Between the motor and the gears of a wheel drive we need a partition that also carries the rotor's second bearing. It keeps gear grease out of the windings.

The datum is a shoulder in the aluminium housing, positive toward the gears. On the motor side the housing's bore is 86 mm, beyond the shoulder 82 mm. The stator fills the larger bore up to −5, and its winding, 58 to 74 mm across, reaches to 0. The gear set starts at +5, as does the sun gear's 22 mm hub.

The bearing is a 6901 (12 × 24 × 6), from −2.5 to +3.5. It must be free to move lengthwise, as the other bearing locates the shaft. It carries part of a 0.6 kg rotor at 3,225 rpm. The shaft has a 24 mm collar that ends at −3.5. The housing can run 60 K above room temperature. Quantity: 100,000 a year.

There is no room for screws between stator and shoulder, so the plate is shrunk into the warm housing. Its rim is 86.05 mm across for a bore of 86 and 5 mm long, filling the space between stator and shoulder. Plate and housing are both aluminium and expand almost alike, so the grip lasts when the drive is hot.

At this number A380 is die cast, and only the rim and the bearing seat are turned, in one chucking, so that they run true to each other.

The web is 3 mm thick and set back toward the gears, which gives the winding 1.5 mm of air at its end; the rim leaves it 1.1 mm all round. On the gear side the plate stops 0.5 mm short of the gear set. This face stays as cast and can be 0.2 mm out, and the sun gear's hub spins right in front of the lip. A gap of 0.2 mm could close altogether; 0.5 mm leaves at least 0.3 mm. The seat, 24 mm across, is 6.3 mm deep for a bearing 6 mm wide, which leaves it 0.3 mm to float. But the grip on the rim closes the seat by about 0.01 mm, and at 24.00 mm it would pinch the bearing. So it is turned to 24 F7 (24.020 to 24.041 mm), and the bearing still has at least 0.01 mm to slide in once the plate is in. A thin lip behind it, 0.7 mm thick, leaves a 21 mm hole for the shaft. Only the bearing closes this hole, and an open 6901 would let grease through to the windings, so it is a 6901-2RS, which is sealed on both sides and of the same size.

CAD program (FreeCAD, mm):

```python
"""Bearing plate. Carries the rotor's second bearing and shuts the gear room; it is shrunk in against the housing's shoulder, and the stator behind it. z runs toward the gears, and the shoulder lies at z = 227."""

import FreeCAD as App
import Part
from FreeCAD import Vector

STATOR_D = 86
STATOR_X = (198, 222)
GEARSET_X = (232, 270)
SUN_BEARING_X = 224.5
PLATE_SEAT_X = 227
PLATE_GRIP = 0.05

PLATE_R, PLATE_BACK_X, PLATE_SEAT = (STATOR_D + PLATE_GRIP) / 2, GEARSET_X[0] - 0.5, (24.03 / 2, SUN_BEARING_X + 6.3)  # the back stays as cast; the seat is 24 F7, and 0.3 deeper than a bearing 6901-2RS

face, web, (seat, floor) = STATOR_X[1], PLATE_SEAT_X + 1.5, PLATE_SEAT
rim = [(PLATE_R, PLATE_SEAT_X), (PLATE_R, face)]
mouth = [(seat + 0.5, SUN_BEARING_X), (seat, SUN_BEARING_X + 0.5)]
profile = [(10.4, PLATE_BACK_X), (40.2, PLATE_BACK_X), (40.7, PLATE_SEAT_X), *rim, (38.3, face), (38, web), (17, web), (16.8, SUN_BEARING_X), *mouth,
           (seat, floor), (10.5, floor)]
points = [Vector(r, 0, z) for r, z in profile]
section = Part.Face(Part.makePolygon(points + points[:1]))
part = section.revolve(Vector(0, 0, 0), Vector(0, 0, 1), 360)

corners = [e for e in part.Edges if isinstance(e.Curve, Part.Circle) and abs(e.Curve.Center.z - web) < 1e-4]
part = part.makeFillet(0.8, corners)

result = part
Part.show(result)
```
